- Right-hand bearing of a folding neck's hinge, with the neck's cable running through it.
- Distances run to the right from the hinge's middle.
- Upper half, which carries the part with it: a 24.0 mm bore in glass-filled nylon, from 4.6 to 9.6 mm.
- Lower half, which turns round it: a 24.3 mm bore in the same nylon, from 10 to 12 mm.
- Goes in from the right, through the lower half's bore.
- Through it must pass a 3 mm cable and, for repairs, a pivot bolt with a hexagon head 17 mm across flats.
- Load: up to 66 N across the axis. Motion: 120 degrees by hand, a few times a day, without grease.
- 2,000 a year.

The cable wants the pivot's centre, so the bearing is a thin ring and not a pin. Brass runs dry against nylon and turns quickly.

The outside is 24.08 mm. That gives a press of 0.08 mm in the upper half and 0.22 mm of running play in the lower one. After turning, the leading 4 mm are lightly knurled, so that the grip lasts when the nylon swells with damp. The sleeve still passes the lower half's bore on the way in. A 0.3 mm chamfer leads the inner end into its seat.

The length is 7.4 mm, from the seat's inner end to the outer face of the lower half. The bearing surface is only 2 mm wide, but 66 N / (2 x 24) is 1.4 MPa, which is light.

The bore is 21 mm. The bolt's head measures 19.6 mm over its corners, so it can be drawn with the sleeve in place. The wall that remains is 1.5 mm.

The bore's edges are rounded to 0.5 mm at both ends. The cable bends out of the sleeve there, and each fold drags it over the outer one, so sharp edges would chafe it.

The part in CadQuery (millimetres):

```python
"""Pivot sleeve. z = 0 is its outer end, 12 mm to the right of the hinge's middle; z runs inward, to the left."""

import cadquery as cq

GAP_HALF = 10
RING_T = 2
SLEEVE_D = 24
SLEEVE_ID = 21
SLEEVE_Y = 4.6
CABLE_EDGE = 0.5  # radius on both edges of the bore, where the cable bends out


def sleeve_profile(d, bore, length, edge=0.3):
    return [(bore / 2, 0), (d / 2, 0), (d / 2, length - edge), (d / 2 - edge, length), (bore / 2, length)]


SLEEVE = sleeve_profile(SLEEVE_D + 0.08, SLEEVE_ID, GAP_HALF + RING_T - SLEEVE_Y)

result = (
    cq.Workplane("XZ")
    .polyline(SLEEVE)
    .close()
    .revolve(360, (0, 0, 0), (0, 1, 0))
    .edges(cq.selectors.RadiusNthSelector(0))
    .fillet(CABLE_EDGE)
)
```
